This is the floor of a driverless rack carrier that weighs 1,184 kg laden; 200 a year. Datum: the truck's middle, x across, y along, nose negative.

- A skirt runs round both ends: 796 wide and 1,054 long inside, with bowed ends.
- Upright steel ribs, 6 and 8 thick, stand on top, the main pair at x ±147. Each has tabs 30 long and 4 deep.
- Drive wheels, with their travel, sweep from x ±355 outward, over y ±84.
- Swivel casters at (±230, -340) and (±272, 340) sweep circles of 141; the rear pair also rocks 3.6 forward and back.
- Belt pulleys, 61 across, at (±108, ±138) and (0, -290) must come out downward.
- A camera funnel with a 170 flange sits in the middle.
- Four round lift pads are welded on top at (±185, ±138); each is placed by a pilot 14 across and 4 deep.
- A speaker at (-352, -180) sounds down through the floor.
- Electrical units, posts and a floor cover are held by M4 to M6 screws.

Ribs and floor together take 1.5 kN m of lengthwise bending. The underside runs 25 above dry concrete, and hands reach under it.

The plate closes the ribs from below, so it works as their lower flange. I use 5 mm S355: it welds well, and it holds the M4 to M6 threads without nuts.

Laser cutting makes the openings and slots in one pass; the threads are drilled and tapped in a jig. The tab slots are 0.4 longer and wider than the tabs, so the plate itself sets out the ribs for welding. The 4 mm tabs stay 1 mm inside the underside.

The caster holes are 152 across, which leaves 5.5 mm round the swept circles in front and about 2 behind. The pulley holes are 66 for pulleys of 61. The middle opening is 210 x 200; its 30 mm corners leave a web of 12.6 mm to the nearest pulley holes.

The outline stops 0.1 short of the skirt, ready for its weld. The lower edges get a 0.3 chamfer for the hands that reach under them.

The model, in build123d:

```python
"""Base plate. The lower flange of the welded ribs. A hole under each pulley lets pulleys and belt come out from below."""

from build123d import *

NOSE, END_R, HALF_WIDTH, CORNER_R = 535, 600, 406, 120  # the body's plan at the shell's hem; an "inset" is measured from it
RAIL_INSET = 6
RAIL_T = 2
EDGE_BREAK = 0.3  # the chamfer on cut edges that a hand meets
ARCH_HOLES = [(358, -122), (358, 122)]
BASE_T = 5
PLATE_T = 6
BASE_OPENING, WHEEL_NOTCH, NOTCH_CORNER_R, SERVICE_D = (210, 200), (349, 95), 3, 66
COVER = (171, 222)
TAB = 30
TAB_PLAY = 0.2
RIB_X = 147
RIB_T = 8
RIB_TABS = (-455, -210, 0, 210, 455)
LAND_RIB_Y = 178
LAND_RIB_TABS = (-50, 50)
OUTRIGGER_Y = -40
OUTRIGGER_TABS = (215, 270)
STRINGER_X = 304
STRINGER_TABS = (-200, 20, 190)
LUG_X = 384
LUG_FRONT = 165
BULKHEAD_Y = 246
BULKHEAD_TABS = (60, 230, 370)
CROSS_Y = (-415, -330, 330, 415)
CROSS_TABS = (-90, 90)
CASTER_X = 230
REAR_CASTER_X = 272
CASTER_Y = 340
CASTER_ROOM = 152
SEAT_W = 168
SEAT_TABS = (-52, 55)
PAD_X = 185
PAD_PILOT = 14
STRAP_POST = (164, 340)
NOSE_HOLES = [(-88, -462), (88, -462)]
LEVEL_RODS = [(-87, -500), (17, -510), (17, -460)]
DRIVE_X, DRIVE_Y, CASE_PITCH = (234, 276), -180, 132
SAFETY, CHOPPER, CONVERTER, SPEAKER = (348, -290), (332, -145), (-340, -295), (-352, -180)
CONTACTORS, CONTACTOR_PITCH, SPEAKER_PITCH, SPEAKER_D = [(178, 292), (178, 388)], 54, 46, 44
PRECHARGE, PRECHARGE_PITCH = (196, 448), 66
BOARD_SHELF_POSTS = [(212, 260), (306, 260), (232, 424)]
TRAY_POSTS = [(225, -80), (285, -80), (319.5, 100)]
PORT_Y = 492
PORT_PITCH = 130
JACK = (108, 138)
LIFT_MOTOR_Y = -290
CUT, KEEP = Mode.SUBTRACT, Mode.INTERSECT
FAR = 1200


def four(x, y, about=(0, 0)):
    return [(about[0] + a * x, about[1] + b * y) for a, b in ((1, 1), (-1, 1), (-1, -1), (1, -1))]


def and_opposite(points):
    return [*points, *[(-x, -y) for x, y in points]]


def and_mirrored(points):
    return [*points, *[(-x, y) for x, y in points]]


def symmetric(half):
    """An outline from its right half."""
    return [*half, *[(-x, *rest) for x, *rest in reversed(half)]]


def circles(d, at):
    """Round holes in the sketch at hand."""
    with Locations(*at):
        Circle(d / 2, mode=CUT)


def oblong(nose, end_r, half, corner_r):
    """Straight sides and bowed ends."""
    with BuildSketch() as sketch:
        with Locations((0, end_r - nose)):
            Circle(end_r)
        with Locations((0, nose - end_r)):
            Circle(end_r, mode=KEEP)
        Rectangle(2 * half, FAR, mode=KEEP)
        fillet([v for v in sketch.vertices() if abs(abs(v.X) - half) < 1e-3], corner_r)
    return sketch.sketch


def plan(inset=0):
    return oblong(NOSE - inset, END_R - inset, HALF_WIDTH - inset, CORNER_R - inset)


CASTERS = and_mirrored([(CASTER_X, -CASTER_Y)]) + and_mirrored([(REAR_CASTER_X, CASTER_Y)])
COVER_HOLES = [*four(COVER[0] - 10, 120), *symmetric([(50, COVER[1] - 10), (45, -300)])]
JACKS = four(*JACK)
PADS = four(PAD_X, JACK[1])
CASE_HOLES = [(0, -CASE_PITCH / 2), (0, CASE_PITCH / 2)]
CONTACTOR_HOLES = [(0, -CONTACTOR_PITCH / 2), (0, CONTACTOR_PITCH / 2)]
SPEAKER_HOLES = four(SPEAKER_PITCH / 2, SPEAKER_PITCH / 2)
PORT_HOLES = [(-PORT_PITCH / 2, 0), (PORT_PITCH / 2, 0)]
PRECHARGE_HOLES = [(-PRECHARGE_PITCH / 2, 0), (PRECHARGE_PITCH / 2, 0)]
DRIVES = and_mirrored([(x, DRIVE_Y) for x in DRIVE_X])
SHELF_POSTS = and_mirrored([*BOARD_SHELF_POSTS, STRAP_POST])
around = lambda centres, holes: [(cx + x, cy + y) for cx, cy in centres for x, y in holes]
FLOOR_UNIT_HOLES = around(DRIVES + [CONVERTER, SAFETY, CHOPPER], CASE_HOLES) + around(CONTACTORS, CONTACTOR_HOLES) + around([SPEAKER], SPEAKER_HOLES) + around([PRECHARGE], PRECHARGE_HOLES)


def tab_slots(centres, thickness=PLATE_T, heading=0):
    with Locations(*centres):
        Rectangle(TAB + 2 * TAB_PLAY, thickness + 2 * TAB_PLAY, rotation=heading, mode=CUT)


with BuildPart() as base:
    with BuildSketch() as blank:
        add(plan(RAIL_INSET + RAIL_T + 0.1))
        RectangleRounded(*BASE_OPENING, 30, mode=CUT)
        with Locations(*and_opposite([(WHEEL_NOTCH[0] + 50, 0)])):
            RectangleRounded(100, 2 * WHEEL_NOTCH[1], 20, mode=CUT)
        fillet([blank.vertices().sort_by_distance((x, y, 0))[0] for x, y in four(HALF_WIDTH, WHEEL_NOTCH[1])], NOTCH_CORNER_R)
        circles(CASTER_ROOM, CASTERS)
        circles(SERVICE_D, JACKS + [(0, LIFT_MOTOR_Y)])
        circles(SPEAKER_D, [SPEAKER])
        tab_slots([(s * RIB_X, y) for s in (-1, 1) for y in RIB_TABS], RIB_T, 90)
        tab_slots([(x, y) for x in CROSS_TABS for y in CROSS_Y])
        tab_slots([(x, LAND_RIB_Y) for x in LAND_RIB_TABS], RIB_T)
        tab_slots(and_mirrored([(x, OUTRIGGER_Y) for x in OUTRIGGER_TABS] + [(x, BULKHEAD_Y) for x in BULKHEAD_TABS] + [((STRINGER_X + LUG_X) / 2, LUG_FRONT + PLATE_T / 2)]))
        tab_slots(and_mirrored([(STRINGER_X, y) for y in STRINGER_TABS] + [(LUG_X, STRINGER_TABS[-1])]), RIB_T, 90)
        tab_slots(and_mirrored([(CASTER_X + u, v * (SEAT_W - PLATE_T) / 2 - CASTER_Y) for u in SEAT_TABS for v in (-1, 1)]))
        circles(PAD_PILOT + 0.3, PADS)
        circles(5, and_mirrored(ARCH_HOLES + TRAY_POSTS) + SHELF_POSTS + NOSE_HOLES + around([(0, PORT_Y)], PORT_HOLES))
        circles(4, FLOOR_UNIT_HOLES + COVER_HOLES)
        circles(6, LEVEL_RODS)
    extrude(amount=BASE_T)
    chamfer(base.edges().group_by(Axis.Z)[0], EDGE_BREAK)

result = base.part
```
